Close the front end of a clear acrylic electronics hull, permanently. The tube is 178 mm outside; its end is bored to 165 mm for a depth of 21 mm, and the mouth is flared to 166.6 mm over the first 3 mm, to let an O-ring in. Take the tube's axis and front end face as datum.

The cap also steadies the free end of the electronics rack, about 15 N. Two guide bars, 12 mm wide, arrive from behind at the top and bottom. Their outer faces are 74.5 mm from the axis, and their tips stop 3 mm inside the tube. The rack's end plate and its four corner beams follow, to 13 mm from the tube's end, and reach 72.1 mm from the axis.

In the middle sits a removable cover with a 39.9 mm spigot, 9 mm long, which carries its own O-ring. Three M3 screws hold it, on a radius of 28 mm, the first at the top.

Outside pressure is 2.5 bar. Water is between 5 and 25 °C, and acrylic expands about three times as much as aluminium. Make one a year.

The joint must seal while the tube and cap change size differently. For a 20 K change the diameters part by about 165 x 47e-6 x 20 = 0.16 mm. A rigid glue line would be strained hard, so the spigot has an 11 mm wide band, 1 mm deep, for elastic adhesive. Behind it a groove takes a 2.62 mm O-ring as a second barrier. The two lands behind the band, with 0.1 mm radial play, centre the cap.

It is turned from 6061-T6 from both sides, then drilled and anodised. The 180 mm flange covers the tube's end. The spigot is 20 mm long and hollow to 150 mm, so the guide bars enter with about 0.3 mm to spare at their corners and rest there.

The floor is 10 mm thick. As a plain disc it sees 1.24 x 0.25 x 75²/10² = 17 MPa; doubled for the 40 mm opening, that is still far below yield. The thickness also keeps the three M3 threads blind, so they make no leak path.

CAD program (build123d, mm):

```python
"""Front cap. Bonded into the tube. Its hollow takes the ends of the guides and so carries the free end of the rack.

z = 0 is the cap's outer face, 10 mm ahead of the tube's end face; z runs into the tube, and y is up.
"""

import math
from collections import namedtuple
from build123d import *

Z = Vector(0, 0, 1)
PITCH = {3: 0.5, 4: 0.7, 5: 0.8, 6: 1, 10: 1.5, 12: 1.75}
TAP_DRILL = {3: 2.5, 4: 3.3, 5: 4.2, 6: 5, 10: 8.5, 12: 10.2}
FRONT_CAP_R = 90
FRONT_CAP_T = 10
HULL_SEAT_R, BOND, BOND_PLAY = 82.5, 20, 0.1  # the tube's bored ends, and the length and play of the spigots in them
BOND_GAP, BOND_BAND, BOND_GROOVE_Z = 1, (1.5, 11), 14  # a band of elastic adhesive (from, width) takes up the tube's expansion; an O-ring seals behind it
SEAL_R = 75
SMALL_GROOVE_W = 3.6
SMALL_GROOVE_DEPTH = 2
COVER_SCREW_R = 28
PORT_R = 20


def polar(r, angle, z=0):
    return Vector(r * math.cos(math.radians(angle)), r * math.sin(math.radians(angle)), z)


def ring_of(r, count, start=0, z=0):
    return [polar(r, start + 360 * k / count, z) for k in range(count)]


def rounded_corner(before, corner, after, size):
    """Start, middle and end of the arc of this radius in a corner; a negative size gives the two ends of a chamfer."""
    a, b = (before - corner).normalized(), (after - corner).normalized()
    half = math.acos(max(-1, min(1, a.dot(b)))) / 2
    if size < 0:
        return [corner - a * size, corner - b * size]
    reach = size / math.tan(half)
    return [corner + a * reach, corner + (a + b).normalized() * (size / math.sin(half) - size), corner + b * reach]


def outline(corners):
    """A face through corners (x, y), or (x, y, size): rounded to that radius, or chamfered if it is negative."""
    spots = [Vector(c[0], c[1]) for c in corners]
    runs = [rounded_corner(spots[k - 1], spots[k], spots[(k + 1) % len(spots)], c[2]) if len(c) > 2 else [spots[k]] for k, c in enumerate(corners)]
    edges = []
    for run, following in zip(runs, runs[1:] + runs[:1]):
        if len(run) > 1:
            edges.append(Edge.make_three_point_arc(*run) if len(run) == 3 else Edge.make_line(*run))
        if (following[0] - run[-1]).length > 1e-6:
            edges.append(Edge.make_line(run[-1], following[0]))
    return Face(Wire(edges))


def section(profile):
    """The half section (r, z) of a round piece, ready to be revolved about z."""
    return Plane.XZ * outline(profile)


def groove(r, z, width, root):
    return [(r, z), (root, z), (root, z + width), (r, z + width)]


Bore = namedtuple("Bore", "at along d depth tap tap_depth countersink reamed", defaults=(0, 0, 0, False))


def tapped(size, spots, depth, along=-Z, drill=None):
    """Blind unless the drill's depth is given: the drill then goes two pitches deeper than the tap."""
    return [Bore(Vector(s), along, TAP_DRILL[size], drill or depth + 2 * PITCH[size], size, depth) for s in spots]


def cut(holes):
    """Takes the holes out of the piece that is being built. Threads are plain, at their major diameter."""
    tools = []
    for h in holes:
        mouth = Plane(h.at, z_dir=h.along)
        if h.depth > h.tap_depth:
            tools.append(Solid.make_cylinder(h.d / 2, h.depth, mouth))
        if h.tap:
            tools.append(Solid.make_cylinder(h.tap / 2, h.tap_depth, mouth))
        if h.countersink:
            tools.append(Solid.make_cone(h.countersink / 2, h.d / 2, (h.countersink - h.d) / 2, mouth))
    add(tools, mode=Mode.SUBTRACT)


def bonded_spigot(z):
    """The outside of a spigot in the hull tube, from its shoulder at z."""
    r = HULL_SEAT_R - BOND_PLAY
    return [(r, z), *groove(r, z + BOND_BAND[0], BOND_BAND[1], HULL_SEAT_R - BOND_GAP), *groove(r, z + BOND_GROOVE_Z, SMALL_GROOVE_W, HULL_SEAT_R - SMALL_GROOVE_DEPTH), (r, z + BOND, -0.8)]


FRONT_CAP = [(PORT_R, 0, -1), (FRONT_CAP_R, 0, -1.5), (FRONT_CAP_R, FRONT_CAP_T), *bonded_spigot(FRONT_CAP_T),
             (SEAL_R, FRONT_CAP_T + BOND, -2), (SEAL_R, FRONT_CAP_T), (PORT_R, FRONT_CAP_T)]
COVER_SCREWS = ring_of(COVER_SCREW_R, 3, 90)
FRONT_CAP_HOLES = tapped(3, COVER_SCREWS, 6, Z)

with BuildPart() as cap:
    revolve(section(FRONT_CAP), Axis.Z)
    cut(FRONT_CAP_HOLES)

result = cap.part
```
